This is the lowest plate of a four-rotor aircraft. It locates the arms and carries the payload. Datum: aircraft centre, top face, nose toward -y; mm.

- Four arms, 30 wide, lie on the diagonals with their undersides 1.5 below the top face. M3 bolts pass at 42 and 58 along each. The arms must not swing sideways.
- M3 screws from below: (±15.25, ±15.25) for electronics and (±16, ±32) for posts.
- Posts stand with their ends 1 below the top face: 5 in diameter at (±15.5, -68), 7 in diameter at (±13, 62). Each takes an M3 screw from below.
- An antenna holder with a 24 x 8 foot is bolted at (±8, 101.5), M3.
- A receiver, 11 x 18, is stuck on at (0, 79).
- Payload pull: 75 N downward near the centre.
- Outdoors, dry. Low mass matters.
- 500 a year.

The plate has to fix the arms' directions as well as carry 75 N, so the arms lie in two crossing seats, 30.06 mm wide and 1.5 mm deep. Side loads then go into the seat walls and not the bolts. Run-outs of 10 mm diameter remove the thin points in which those walls would end.

I use 3 mm 6061-T6, which leaves 1.5 mm under the arms. The screws that hold the plate and the arms together pass the payload's pull on to the arms. Everything is milled from the top in one set-up, then black anodised.

Spot faces 1 mm deep, 5.1 and 7.1 mm across, locate the nose and tail posts. The other screws get plain 3.2 mm holes. The outline follows the load: round lobes under the arms, a 36 mm spine between them, and a tail narrowed to 24 mm for the antenna holder. Three openings along the centre line save weight.

The model, in CadQuery:

```python
"""Bottom plate. Two crossing seats locate the arms, and spot faces the nose and tail posts.
z = 0 is the underside; the brief's datum, the top face, is at z = 3."""

import math
import cadquery as cq

ARM_W = 30
ARM_SINK, ARM_PLAY = 1.5, 0.06                  # an arm lies in a seat of the bottom plate
RUN_OUT_D, RUN_OUTS = 10, (32, 46)              # along an arm, where the seat's walls end: on the side toward +x or -x, and beside the spine
ARM_BOLTS = (42, 58)                            # along an arm
LOBE_AT = 60                                    # centre of the plate's round lobes, along an arm
PLATE_T = 3
WAIST_R, NOOK_R = 20, 2
SPINE_HALF = 18
VENT_D = 14                                     # under the stack
M3_HOLE = 3.2
STACK = 30.5                                    # the standard 30.5 mm M3 board pattern
NOSE_POST, MID_POST, TAIL_POST = (15.5, -68), (16, 32), (13, 62)
TAIL_BOLT, TAIL_HALF, TAIL_END = (8, 101.5), 12, 106
POST_SINK = 1
POST_PLAY = 0.1
POST_D = 5
POST_END_D = 7


def on_arm(along, across=0, heading=45):
    """x and y of a place on an arm; across counts anticlockwise."""
    c, s = math.cos(math.radians(heading)), math.sin(math.radians(heading))
    return along * c - across * s, along * s + across * c


def pair(x, y):
    return [(x, y), (-x, y)]


def four(x, y):
    return [(x, y), (-x, y), (-x, -y), (x, -y)]


def both_sides(half):
    """Corners (x, y, radius) of the side at +x, from nose to tail, and then their mirror images."""
    return half + [(-x, y, r) for x, y, r in reversed(half) if x]


def both_ends(quarter):
    return [(x, -y, r) for x, y, r in reversed(quarter) if y] + quarter


def rounded(corners):
    """The outline through corners (x, y, radius), each rounded by its radius."""
    points, turns = [cq.Vector(x, y) for x, y, _ in corners], []
    for k, (point, (_, _, r)) in enumerate(zip(points, corners)):
        back, on = (points[k - 1] - point).normalized(), (points[(k + 1) % len(points)] - point).normalized()
        half = math.acos(back.dot(on)) / 2
        reach = r / math.tan(half)
        turns.append((point + back * reach, point + (back + on).normalized() * (r / math.sin(half) - r), point + on * reach))
    last = turns[-1][2]
    outline = cq.Workplane("XY").moveTo(last.x, last.y)
    for start, middle, end in turns:
        if (start - last).Length > 1e-6:
            outline = outline.lineTo(start.x, start.y)
        outline = outline.threePointArc((middle.x, middle.y), (end.x, end.y))
        last = end
    return outline.close()


FLANK = ARM_W / math.sqrt(2)                    # two arms' edges meet this far from the centre
LOBE = [(*on_arm(LOBE_AT + ARM_W / 2, side * ARM_W / 2), ARM_W / 2) for side in (-1, 1)]
ARM_BOLT_HOLES = [p for along in ARM_BOLTS for p in four(*on_arm(along))]
STACK_HOLES, MID_POSTS = four(STACK / 2, STACK / 2), four(*MID_POST)
RUN_OUT_HOLES = [p for along, side in zip(RUN_OUTS, (-1, 1)) for p in four(*on_arm(along, side * ARM_W / 2))]

nose = [(0, -62.5, 10), (21.8, -79.5, 5), (SPINE_HALF, -50, 20)]
middle = both_ends([(FLANK, 0, WAIST_R), *LOBE, (SPINE_HALF, SPINE_HALF + FLANK, NOOK_R)])
tail = [(SPINE_HALF, 66, 10), (TAIL_HALF, 84, 20), (TAIL_HALF, TAIL_END, 3)]

plate = (
    rounded(both_sides(nose + middle + tail))
    .extrude(PLATE_T)
    .cut(cq.Workplane("XY", origin=(0, -49)).rect(13, 15).extrude(PLATE_T).edges("|Z").fillet(4))
    .cut(cq.Workplane("XY", origin=(0, 46)).rect(22, 22).extrude(PLATE_T).edges("|Z").fillet(5))
    .cut(cq.Workplane("XY").circle(VENT_D / 2).extrude(PLATE_T))
)

seat_floor = cq.Workplane("XY", origin=(0, 0, PLATE_T - ARM_SINK))
seats = seat_floor.pushPoints(RUN_OUT_HOLES).circle(RUN_OUT_D / 2).extrude(ARM_SINK)
for heading in (45, 135):
    seat = cq.Workplane("XY", origin=(0, 0, PLATE_T - ARM_SINK)).rect(2 * (LOBE_AT + ARM_W), ARM_W + ARM_PLAY).extrude(ARM_SINK)
    seats = seats.union(seat.rotate((0, 0, 0), (0, 0, 1), heading))
plate = plate.cut(seats)

for place, d in ((NOSE_POST, POST_D), (TAIL_POST, POST_END_D)):
    plate = (
        plate.faces(">Z").workplane(origin=(0, 0, PLATE_T))
        .pushPoints(pair(*place))
        .cboreHole(M3_HOLE, d + POST_PLAY, POST_SINK)
    )
plate = (
    plate.faces(">Z").workplane(origin=(0, 0, PLATE_T))
    .pushPoints([*ARM_BOLT_HOLES, *STACK_HOLES, *MID_POSTS, *pair(*TAIL_BOLT)])
    .hole(M3_HOLE)
)

result = plate
```
